In the last planetary stage of a drive wheel the planet carrier doesn't turn; it takes the gears' whole reaction, up to 2,765 N·m both ways. It must be free to shift a little, so that three planets share the load.

Heights are from its back face, which meets a fixed stub axle.

- Reaction tube: 24 teeth, module 2.5, topped to Ø59.8, along the same axis. It ends at 22 mm. A groove for a 60 mm DIN 471 circlip starts at 17 mm.
- Planet pins: three on a 78.75 mm radius, with Ø24.07 press seats 21.5 mm long. They stand on a front face at 22 mm, and each carries 11.7 kN, 17 mm ahead of it.
- A cover turns 2 mm behind the back face, outside Ø158. A ring gear of Ø250 turns round the outside.
- Grease must get through to a bearing behind, Ø110 to Ø170.

200 a year.

The pins decide this part. Each is overhung and puts 11.7 kN × 17 mm = 200 N·m into its seat, so the seats run through the full 22 mm and are reamed to Ø24, for 0.07 mm of interference. The Ø198 rim leaves 8 mm of metal outside them. Such a grip, with load reversals, calls for 42CrMo4.

A 17 mm broached spline with a Ø55.5 bore takes the tube. Its teeth have a little play, which lets the carrier find its place among the planets. At peak they bear about 110 MPa if all share. Beyond the spline, the bore opens to Ø76 so that the circlip can be fitted and lies below the front face.

Six Ø8 holes on a 120 mm circle, between the pins, lead grease to the bearing. It is a plain disc, so it is flame cut and turned from both sides before the holes and spline are made.

The model, in CadQuery:

```python
"""Fixed carrier. It floats on the torque tube's spline, so that its three planets share the load."""

import math
import cadquery as cq

LEAD_IN = 0.5
PRESSURE_ANGLE, BACKLASH = 20, 0.05  # each gear's teeth are thinner by this share of the module
SPLINE_BORE, SPLINE_D = 55.5, 60  # one broach cuts this carrier, the first stage's carrier and the stub axle
MODULE = 2.5
PLANETS = 3
SUN2_TEETH = 24
PLANET2_TEETH = 39
ORBIT2 = MODULE * (SUN2_TEETH + PLANET2_TEETH) / 2
SPLINE_PLAY = 0.1
PIN2_SEAT = 24
CLIP_ROOM = 76
CARRIER2_D, CARRIER2_H, SPLINE2_L = 198, 22, 17
GREASE_PCD, GREASE_HOLE_D = 120, 8  # ways through the fixed carrier to the wheel bearing behind it


def polar(r, angle):
    return r * math.cos(math.radians(angle)), r * math.sin(math.radians(angle))


def flank(module, teeth, thin, low, high, angle=PRESSURE_ANGLE):
    """(radius, half the tooth's angle) along an involute flank between two radii."""
    alpha = math.radians(angle)
    pitch_r = module * teeth / 2
    base = pitch_r * math.cos(alpha)
    half = (math.pi * module / 2 - thin) / (2 * pitch_r) + math.tan(alpha) - alpha
    radii = [base + (high - base) * (k / 4) ** 1.5 for k in range(5)]
    points = [(r, math.degrees(half - math.tan(math.acos(base / r)) + math.acos(base / r))) for r in radii]
    return [(low, points[0][1])] + points


def toothed(teeth, points):
    """A gear's outline from one flank, with a tooth on +X."""
    (root, foot), (tip, land) = points[0], points[-1]
    outline = cq.Workplane("XY").moveTo(*polar(root, -foot))
    for k in range(teeth):
        a = 360 * k / teeth
        rise, fall = ([polar(r, a + side * half) for r, half in points] for side in (-1, 1))
        outline = (
            outline.lineTo(*rise[1])
            .spline(rise[2:], includeCurrent=True)
            .threePointArc(polar(tip, a), fall[-1])
            .spline(fall[-2:0:-1], includeCurrent=True)
            .lineTo(*fall[0])
            .threePointArc(polar(root, a + 180 / teeth), polar(root, a + 360 / teeth - foot))
        )
    return outline.close()


SPLINE_FLANK = flank(MODULE, SUN2_TEETH, BACKLASH * MODULE - SPLINE_PLAY, SPLINE_BORE / 2 - 0.2, SPLINE_D / 2)

outer_r, bore_r, clip_r = CARRIER2_D / 2, SPLINE_BORE / 2, CLIP_ROOM / 2

carrier = (
    cq.Workplane("XZ")
    .polyline([
        (outer_r - LEAD_IN, 0),
        (outer_r, LEAD_IN),
        (outer_r, CARRIER2_H - LEAD_IN),
        (outer_r - LEAD_IN, CARRIER2_H),
        (clip_r + LEAD_IN, CARRIER2_H),
        (clip_r, CARRIER2_H - LEAD_IN),
        (clip_r, SPLINE2_L),
        (bore_r + LEAD_IN, SPLINE2_L),
        (bore_r, SPLINE2_L - LEAD_IN),
        (bore_r, LEAD_IN),
        (bore_r + LEAD_IN, 0),
    ])
    .close()
    .revolve(360, (0, 0, 0), (0, 1, 0))
)
carrier = (
    carrier.faces(">Z").workplane(origin=(0, 0, CARRIER2_H))
    .polarArray(ORBIT2, 0, 360, PLANETS)
    .cskHole(PIN2_SEAT, PIN2_SEAT + 2 * LEAD_IN, 90)
    .polarArray(GREASE_PCD / 2, 30, 360, 6)
    .hole(GREASE_HOLE_D)
)
carrier = carrier.cut(toothed(SUN2_TEETH, SPLINE_FLANK).extrude(SPLINE2_L))

result = carrier
```
